- Closes the gap between an ice cream freezer and a cup magazine, so that the food space in front stays apart from the space behind.
- Datum: x to the right from the freezer's side face, y back from the shelf's front edge, z up from the shelf.
- The magazine's side face is at x = 138. Its top plate overhangs from x = 87, back to y = 18, with its underside at z = 120.
- The freezer's base plate, 3 mm thick, lies on the shelf out to x = 27, from y = 13 backwards.
- The shelf has M4 nuts at (52, 58) and (112, 58).
- Close the gap to at least z = 110. Gaps of up to 5 mm at the sides are allowed.
- No load but wiping, with water and food cleaner.
- 300 a year.

The panel only has to stand upright and survive wet cleaning, so it is one piece of 1.5 mm 304 sheet, laser-cut and folded once. The upright face is 132 mm wide and leaves 3 mm to the freezer and 3 mm to the magazine. At 115 mm high it clears the magazine's top plate by 5 mm.

The foot runs 73 mm back over the shelf, far enough to take both M4 screws in 4.5 mm holes. The freezer's base plate lies in the way of that foot. I cut away its left 30 mm from 10 mm behind the front face, which leaves 6 mm beside the base plate and 3 mm ahead of it. The panel can then be fitted after the freezer and taken out without moving it.

The part in CadQuery (millimetres):

```python
"""Infill panel. The brief's datum lies at x = 103, y = 362, z = 830 here; the axes point the same ways."""

import cadquery as cq

THIN = 1.5
CLEAR = {3: 3.4, 4: 4.5, 5: 5.5, 6: 6.6, 8: 9}  # ISO 273 medium clearance holes

SHELF_Z = 830  # top of the freezer shelf
BULKHEAD_Y = 362  # the shelf's front edge, flush with the panel's front face
INFILL_XS, INFILL_TOP, INFILL_FOOT, INFILL_SCREWS = (106, 238), 945, 435, [(155, 420), (215, 420)]  # the panel's two sides, its top, the rear end of its foot, and its screws

# The inside radius of the fold is one thickness.
panel = (
    cq.Workplane("YZ", origin=(INFILL_XS[0], 0, 0))
    .moveTo(BULKHEAD_Y, INFILL_TOP)
    .lineTo(BULKHEAD_Y, SHELF_Z + 2 * THIN)
    .tangentArcPoint((2 * THIN, -2 * THIN))
    .lineTo(INFILL_FOOT, SHELF_Z)
    .lineTo(INFILL_FOOT, SHELF_Z + THIN)
    .lineTo(BULKHEAD_Y + 2 * THIN, SHELF_Z + THIN)
    .tangentArcPoint((-THIN, THIN))
    .lineTo(BULKHEAD_Y + THIN, INFILL_TOP)
    .close()
    .extrude(INFILL_XS[1] - INFILL_XS[0])
)

# room for the freezer's base
base_room = (
    cq.Workplane("XY", origin=(INFILL_XS[0] - 10, BULKHEAD_Y + 10, SHELF_Z))
    .box(40, INFILL_FOOT - BULKHEAD_Y, THIN, centered=False)
    .edges("|Z")
    .fillet(3)
)

screw_holes = (
    cq.Workplane("XY", origin=(0, 0, SHELF_Z))
    .pushPoints(INFILL_SCREWS)
    .circle(CLEAR[4] / 2)
    .extrude(THIN)
)

result = panel.cut(base_room).cut(screw_holes)
```
